- Job: a stiff second spring inside a soft coil spring, on an upright guide rod of a robot's drive wheel. It passes payload to the wheel and ends the wheel's rise without a hard knock.
- The rod is 11.98 mm in diameter.
- The coil round it has an inside diameter of 24.4 mm and must not be touched.
- Two flat plastic seats, each a ring of 12.4 to 24 mm diameter, face each other on the rod. They are 43.8 mm apart with the robot empty.
- The part must bear from the first kilogram of payload.
- The lower seat rises by up to 10 mm and drops by up to 10 mm.
- Rate wanted: 30 to 36 N/mm.
- Dry, indoors. 4,000 a year.

Bearing from the first kilogram fixes the length: the sleeve fills the 43.8 mm between the seats. A plain rubber tube does the rest, sawn from extruded stock of 75 Shore A, so it needs no mould.

The bore is 11.6 mm. It stretches about 3% onto the rod and stays put when the lower seat drops away.

The outside is a balance between rate and room. At 19.5 mm the section is 193 mm². With a modulus near 7.5 MPa the rate is 7.5 x 193 / 43.8 = 33 N/mm. Rubber keeps its volume, so 10 mm of compression widens bore and outside alike, by 1 / √(33.8 / 43.8) = 1.14. The bore lifts off the rod and the outside swells to 22.2 mm on average, 1.1 mm clear of the coil all round. The seats have 0.2 mm of play on the rod and the coil has 0.2 mm on the seats. Extruded tube of this size also varies by about 0.5 mm in diameter, which takes up to 0.3 mm more, so 0.4 mm is left. In 70 Shore A the same rate needs 21 mm outside, which swells to 23.9 mm, only 0.25 mm clear, and can rub on the coil. The bulge at the middle of the 19.5 mm sleeve is to be tested. A 22 mm tube would swell to 25 mm and rub. At full rise the sleeve is 23% shorter. Rubber stiffens as it is squeezed, so it pushes back with 7.5 x 193 / 3 x (1 / 0.772² - 0.772) = about 440 N, which stops the wheel progressively.

The part in FreeCAD (millimetres):

```python
"""Spring aid. Four of them pass two thirds of the payload to the two drive wheels, and end the wheels' rise."""

import FreeCAD as App
import Part
from FreeCAD import Vector

THICK = 3
BASE_Z = 43
BASE_TOP = BASE_Z + THICK
MID_Z = 182
TRAVEL = 10
ROD_RING = (9.1, 15, 1.2)  # a hardened support ring DIN 988 spreads each upper shoulder over 98 mm2 of the middle plate
SHOULDER_Z = MID_Z - ROD_RING[2]
E_CLIP_Z = SHOULDER_Z - 3.6
BUFFER_BORE = 11.6
BUFFER_T = 3
CARRIER_H = 68
CARRIER_Z = BASE_TOP + BUFFER_T + TRAVEL
PERCH_Z = CARRIER_Z + CARRIER_H
PERCH_H = 3.2
AID_D = 19.5  # a rubber spring of 75 Shore A inside each coil, 33 N/mm, which bears from the first kilogram of payload
AID_L = E_CLIP_Z - PERCH_Z - 2 * PERCH_H
bore = BUFFER_BORE
d = AID_D
length = AID_L

tube = Part.makeCylinder(d / 2, length)
tube = tube.cut(Part.makeCylinder(bore / 2, length + 2, Vector(0, 0, -1)))

result = tube
Part.show(result)
```
